Two of these hold the swinging handle of a copper pail, one each side; 1,000 are needed a year, with little money for tooling. They are in full view and should suit traditional Balkan copperware.

Datum: floor and pail axis.

- The handle is 8 mm steel rod, bent to a 14 mm centreline radius where it passes through the lug. At rest it crosses 103 mm from the axis, 172 mm up. It must swing freely despite soot.
- Its closed hook leaves a 2.5 mm gap; the lug mustn't slip out.
- The rim is a 10 mm thick roll, 200 mm outside diameter, centred 159.5 mm up.
- The neck's outer radius is 89.9 mm at height 124, 92.2 at 128, 94.9 at 138, 94.4 at 144 and 91.3 at 158.
- Two 5 mm rivets cross the neck at height 144.3 mm, 10 degrees either side of centre, pointing at the axis and rising 8 degrees outward. Their outer ends are hammered to 7.5 mm across.
- Proof pull: 100 N upward, with about 64 N toward the pail's axis.

A curved back, an eye and ornament in one piece, 1,000 times a year, point to sand-cast brass from a match plate. The outline is a trefoil, 51 mm wide, with a flat parting and 2 degrees of draft both ways.

The eye opens 14 mm, 6 mm more than the rod, so soot and the bend don't jam it. Its ring is 5 mm thick, twice the hook's gap.

Each side lobe takes a rivet. The back follows the neck down to the leaf, which steadies the lug if the eye is knocked outward. Higher up, the stem bears on the side of the rim, against the handle's inward pull. It has 1.2 mm of play above and below the rim, so the rivets alone set the height. A raised cross bar thickens the stem to about 10 mm where the rim bites into its back.

The rivet axes stand 17 degrees off square to the face. Sinks 9.5 mm wide start 1.5 mm down, so their seats are complete all round.

The model, in FreeCAD:

```python
"""Lug: x across, y up from the rivets, z outward from the mould's parting.

LUG_PLACE sets it on the pail, where z is the pail's axis and z = 0 the floor.
"""

import FreeCAD as App
import Part
from FreeCAD import Placement, Rotation, Vector
from math import atan, cos, degrees, radians, sin, sqrt, tan

X, Y, Z = Vector(1, 0, 0), Vector(0, 1, 0), Vector(0, 0, 1)

WALL = 1  # the pail's copper, rolled round the rim's wire
RIM_D, HEIGHT = 200, 164.5
WIRE_D = 8  # steel hoop inside the rolled rim
ROLL_R = WIRE_D / 2 + WALL
WIRE_R, WIRE_Z = RIM_D / 2 - ROLL_R, HEIGHT - ROLL_R
NECK_LEAN, BULGE_Z = 17, 149.5  # from this height the neck leans in, tangent to the wire
NECK_R = WIRE_R - WIRE_D / 2 * cos(radians(NECK_LEAN))
NECK_Z = WIRE_Z - WIRE_D / 2 * sin(radians(NECK_LEAN))
BULGE_R = NECK_R + (NECK_Z - BULGE_Z) * tan(radians(NECK_LEAN))
PROFILE = [  # corners of the outside: radius, height, rounding
    (0, 0, 0),
    (108, 0, 3),  # foot
    (94, 52, 200),  # waist
    (92.5, 102.5, 6),  # shoulder
    (88, 114.5, 2), (93, 118, 3), (89, 122.5, 2),  # bead between its grooves
    (95.5, 133.5, 20), (BULGE_R, BULGE_Z, 90),  # bulge
    (NECK_R, NECK_Z, 0),
]
FACE_R, RIVET_Z, LUG_LEAN = 105, 146, 6  # where its face stands on the pail; the eye leans outward
FACE, BAR, BACK = 4, 7.5, 13  # from the parting to the face, to the cross bar's crest, and back into the neck
DRAFT, EDGE_R = 2, 1.8
LUG_W, STEM_W, STEM_BLEND = 51, 22, 8
EYE_Y, EYE_D, EYE_BORE = 28.5, 24, 14
LEAF_Y, STEP_Y = -25, 12
RIM_PLAY = 1.2  # above and below the rim: the stem bears on its side, and the rivets alone set the height
TREFOIL = [  # corners of the right half: x, y, rounding
    (0, LEAF_Y, 4.5), (11.5, -13, 12),  # leaf
    (6, -1.5, 0.8),  # notch
    (16.5, -11, 9), (LUG_W / 2, -6, 4), (LUG_W / 2, 5.5, 4), (18.5, 9, 9),  # lobe with a flat end
    (7, 5, 2), (STEM_W / 2, EYE_Y, 0),  # stem
]
RELIEF = [  # corners of the side view: y, z, rounding
    (LEAF_Y, -2 * BACK, 0), (LEAF_Y, 1.5, 0), (-15, FACE, 40),  # the leaf falls toward the wall
    (11, FACE, 3), (13.5, BAR, 2), (17.5, BAR, 2), (18, FACE, 1),  # cross bar
    (EYE_Y + EYE_D, FACE, 0), (EYE_Y + EYE_D, -FACE, 0),  # eye
    (STEP_Y, -FACE, 2), (STEP_Y, -2 * BACK, 0),  # step at the rim
]
LUG_PLACE = (Placement(Vector(0, -FACE_R, RIVET_Z), Rotation(X, 90 + LUG_LEAN))
             * Placement(Vector(0, 0, -FACE), Rotation()))
RIVET_PITCH = 37
RIVET_RISE = 8  # the lean of the neck at the holes
RIVET_SPLAY = degrees(atan(RIVET_PITCH / 2 / FACE_R))  # each points at the pail's axis
HOLE_D = 5.2
SINK_D, SINK_DEPTH, SINK_ANGLE = 9.5, 1.5, 118  # sunk into the lobe with a drill's point, in line with the hole
RIVET_PLACES = [Placement(Vector(way * RIVET_PITCH / 2, -FACE_R, RIVET_Z), Rotation(Z, way * RIVET_SPLAY))
                * Placement(Vector(0, 0, 0), Rotation(X, 90 - RIVET_RISE)) for way in (-1, 1)]
LUG_HOLES = [LUG_PLACE.inverse() * place for place in RIVET_PLACES]


def line(start, end):
    return Part.LineSegment(start, end).toShape()


def arc(start, middle, end):
    return Part.Arc(start, middle, end).toShape()


def rounded(corners, across, up):
    """The edges of a line through corners (x, y, rounding), with x along across and y along up."""
    points = [across * x + up * y for x, y, _ in corners]
    edges = []
    start = points[0]
    for before, corner, after, (_, _, r) in zip(points, points[1:], points[2:], corners[1:]):
        if r:
            a = (before - corner).normalize()
            b = (after - corner).normalize()
            half_angle = a.getAngle(b) / 2
            reach = r / tan(half_angle)
            middle = corner + (a + b).normalize() * (r / sin(half_angle) - r)
            edges.append(line(start, corner + a * reach))
            start = corner + b * reach
            edges.append(arc(corner + a * reach, middle, start))
        else:
            edges.append(line(start, corner))
            start = corner
    edges.append(line(start, points[-1]))
    return edges


def pail_form():
    """The pail as a solid, on which the lugs are bedded."""
    profile = rounded(PROFILE + [(0, NECK_Z, 0), PROFILE[0]], X, Z)
    wall = Part.Face(Part.Wire(profile)).revolve(Vector(0, 0, 0), Z, 360)
    inner, outer = WIRE_R - 3 * ROLL_R, WIRE_R + ROLL_R
    low, high = WIRE_Z - ROLL_R - RIM_PLAY, WIRE_Z + ROLL_R + RIM_PLAY
    roll = rounded([
        (inner, WIRE_Z, 0),
        (inner, low, ROLL_R), (outer, low, ROLL_R), (outer, high, ROLL_R), (inner, high, ROLL_R),
        (inner, WIRE_Z, 0),
    ], X, Z)
    rim = Part.Face(Part.Wire(roll)).revolve(Vector(0, 0, 0), Z, 360)
    return wall.fuse(rim)


def trefoil_outline():
    """The outline at the parting, counterclockwise, with the stem blended into the eye."""
    (x0, y0, _), (x1, y1, _) = TREFOIL[-2:]
    along = Vector(x1 - x0, y1 - y0, 0).normalize()
    out = Vector(along.y, -along.x, 0)
    eye = Vector(0, EYE_Y, 0)
    reach = STEM_W / 2 * out.x + STEM_BLEND  # from the eye's centre, square to the stem's side
    blend_r = EYE_D / 2 + STEM_BLEND
    blend = eye + out * reach - along * sqrt(blend_r**2 - reach**2)
    stem_end = blend - out * STEM_BLEND
    eye_start = eye + (blend - eye) * (EYE_D / 2 / blend_r)
    blend_middle = blend + ((stem_end - blend) + (eye_start - blend)).normalize() * STEM_BLEND
    left_stem, left_middle, left_eye = [Vector(-p.x, p.y, 0) for p in (stem_end, blend_middle, eye_start)]

    half = TREFOIL[:-1] + [(stem_end.x, stem_end.y, 0)]
    return rounded([(-x, y, r) for x, y, r in half[:0:-1]] + half, X, Y) + [
        arc(stem_end, blend_middle, eye_start),
        arc(eye_start, Vector(0, EYE_Y + EYE_D / 2, 0), left_eye),
        arc(left_eye, left_middle, left_stem),
    ]


def section(outline, height):
    """The drafted outline at a height above the parting."""
    inset = height * tan(radians(DRAFT))
    edges = []
    for edge in outline:
        first, last = edge.FirstParameter, edge.LastParameter
        start, middle, end = [
            edge.valueAt(t) + Z.cross(edge.tangentAt(t)) * inset + Z * height
            for t in (first, (first + last) / 2, last)
        ]
        if isinstance(edge.Curve, Part.Line):
            edges.append(line(start, end))
        else:
            edges.append(arc(start, middle, end))
    return Part.Wire(edges)


def is_along_x(edge):
    return isinstance(edge.Curve, Part.Line) and abs(edge.Curve.Direction.x) > 1 - 1e-6


drilled = True

# drafted both ways from the parting
outline = trefoil_outline()
half = Part.makeLoft([section(outline, 0), section(outline, BACK)], True, True)
bore = Part.makeCone(
    EYE_BORE / 2, EYE_BORE / 2 + BACK * tan(radians(DRAFT)), BACK, Vector(0, EYE_Y, 0), Z
)
half = half.cut(bore)
lug = half.fuse(half.mirror(Vector(0, 0, 0), Z))

relief = Part.Face(Part.Wire(rounded(RELIEF + RELIEF[:1], Y, Z))).extrude(X * (2 * LUG_W))
relief.translate(Vector(-LUG_W, 0, 0))
lug = lug.common(relief)

# the edges where the side view cuts the drafted sides
cut_edges = [
    e for e in lug.Edges
    if not is_along_x(e)
    and min(abs(v.Z) for v in e.Vertexes) > 0.01
    and e.CenterOfMass.z > 0.01 - BACK
]
lug = lug.makeFillet(EDGE_R, cut_edges)

pail = pail_form()
pail.Placement = LUG_PLACE.inverse()
lug = lug.cut(pail)  # the back fits neck and rim

if drilled:
    point = (SINK_D - HOLE_D) / 2 / tan(radians(SINK_ANGLE / 2))
    drill_profile = Part.makePolygon([Vector(x, 0, z) for x, z in [
        (0, BACK), (SINK_D / 2, BACK), (SINK_D / 2, -SINK_DEPTH),
        (HOLE_D / 2, -SINK_DEPTH - point), (HOLE_D / 2, -2 * BACK), (0, -2 * BACK),
        (0, BACK),
    ]])
    drill = Part.Face(drill_profile).revolve(Vector(0, 0, 0), Z, 360)
    for hole in LUG_HOLES:
        drill.Placement = hole
        lug = lug.cut(drill)

result = lug
Part.show(result)
```
